- Turns the throw of an eccentric into the rocking of a reversing link. Two per engine, so 800 a year.
- Datum: the eccentric's centre. The running surface is 23.95 mm across and 4.6 mm wide, between a flange and a fixed face.
- At the other end: a pin 5.95 mm across, 139 mm away and parallel, with 4.6 mm of free length in the same plane.
- Beyond that pin a sliding block and its screw head pass, so the rod must end within 6.8 mm of the pin's centre.
- The eccentric can be slid in sideways at assembly.
- Load: 20 N, push and pull, at hand speed.
- Oiled by hand, indoors.

Full-size engines use a split strap with bolts. Here the eccentric slides in from the side, so the strap can be a closed ring and the whole rod one flat piece.

It is laser-cut from 4 mm S355 sheet, which leaves 0.3 mm of play on each side in the 4.6 mm space. Both holes are cut small and then reamed, to 24 and 6 mm, since their play adds directly to lost valve movement.

The ring is 34 mm outside, so 5 mm wide. The bar is 12 mm wide and ends in a round eye that reaches 6 mm past the pin, 0.8 mm inside the limit. Fillets of 8 mm lead the bar into the ring. At 20 N strength is no question. The rod is tumbled and blackened.

The model, in OpenSCAD:

```openscad
// Eccentric rod.

$fn = 96;

SHEET = 4;
SHEAVE_D = 24;
STRAP_D = 34;
ECC_ROD_L = 139;
EYE = 12;
PIN_D = 6;
FILLET_R = 8;
eps = 0.01;

module strap() {
    circle(d = STRAP_D);
}

module rod() {
    hull()
        for (x = [0, ECC_ROD_L])
            translate([x, 0])
                circle(d = EYE);
}

module hole(d) {
    translate([0, 0, -eps])
        cylinder(d = d, h = SHEET + 2 * eps);
}

difference() {
    // fillets where the rod meets the strap
    linear_extrude(SHEET)
        offset(r = -FILLET_R)
            offset(delta = FILLET_R)
                union() {
                    strap();
                    rod();
                }

    hole(SHEAVE_D);
    translate([ECC_ROD_L, 0, 0])
        hole(PIN_D);
}
```
